In a robot arm's joint, this ring sits between the output bearing and the fixed gear ring of a strain wave reducer. It is clamped between them and passes the clamping force on. Datum: its front face, on the joint's axis.

- Housing bore: 60 mm.
- In front: the bearing's outer ring, 33 to 41 mm in diameter, stands 0.02 mm proud of the fixed face around it, which reaches from 42 to 59 mm. The spacer must back the outer ring and close that 0.02 mm.
- Behind, at 10 mm: the gear ring, 60 mm outside and 43.2 mm inside.
- Eight M3 screws pass through on a 54 mm circle.
- Turning inside, untouched: a 28 mm flange down to 2.5 mm, and a 43 mm cup from 3.8 mm on.
- The joint gives up to 36 N m; greased, indoors.
- 300 a year.

The rotating cup needs a wide bore and the bearing needs support further in, so the ring has two inside diameters. A 45 mm bore clears the cup by 1 mm all round. At the front a 2 mm lip reaches in to 37 mm and backs the bearing's ring over 2 mm of its width, still 1.8 mm short of the cup.

That lip decides the material. When the screws close the 0.02 mm, the lip may have to bend by all of it. Taken as a 3 mm cantilever, its stress is roughly 3 x 71,700 x 2 x 0.02 / (2 x 3²) = 480 MPa. 6061 yields at about 276 MPa and could lose its grip; 7075-T6 yields at about 500.

The outside is 59.8 mm, a loose fit, since other parts centre the gear. It is turned in two chuckings, with both faces flat and parallel. The eight 3.4 mm holes are drilled in a jig. It needs no finish inside a greased joint.

CAD program (FreeCAD, mm):

```python
"""Large gear spacer. z = 0 is the joint's output face; the spacer's front face lies at z = -11, and its body runs from there toward -z."""

import math
import FreeCAD as App
import Part
from FreeCAD import Vector

GEAR_Z = -11
SPACER_LIP = 2
GEAR_SCREW = (3, 30)
METRIC = {2: (0.4, 2.4, 3.8), 2.5: (0.45, 2.9, 4.5), 3: (0.5, 3.4, 5.5), 4: (0.7, 4.5, 7), 5: (0.8, 5.5, 8.5), 6: (1, 6.6, 10), 8: (1.25, 9, 13)}

od, pcd, screws, reach, room = 60, 54, 8, 7.5, 45
flange = 37
gear_flange = (28, 2.5)
face = GEAR_Z - gear_flange[1]  # the flexspline's boss lies here
spline = face - reach  # the circular spline's front


def polar(r, angle):
    return r * math.cos(math.radians(angle)), r * math.sin(math.radians(angle))


def circle_of(pcd, count, z=0, start=0):
    return [Vector(*polar(pcd / 2, start + 360 * k / count), z) for k in range(count)]


def turned(*profile):
    """A body of revolution about z, from (diameter, z) corners."""
    points = [Vector(d / 2, 0, z) for d, z in profile]
    section = Part.Face(Part.makePolygon(points + points[:1]))
    return section.revolve(Vector(0, 0, 0), Vector(0, 0, 1), 360)


def drill(body, places, d, depth):
    holes = [Part.makeCylinder(d / 2, depth, p, Vector(0, 0, -1)) for p in places]
    return body.cut(holes)


def clear(body, places, m, depth):
    return drill(body, places, METRIC[m][1], depth)


d, lip = od - 0.2, GEAR_Z - SPACER_LIP
spacer = turned((flange, GEAR_Z), (d - 0.6, GEAR_Z), (d, GEAR_Z - 0.3), (d, spline + 0.3), (d - 0.6, spline), (room, spline), (room, lip), (flange, lip))
spacer = clear(spacer, circle_of(pcd, screws, GEAR_Z, 180 / screws), GEAR_SCREW[0], GEAR_Z - spline)

result = spacer
Part.show(result)
```
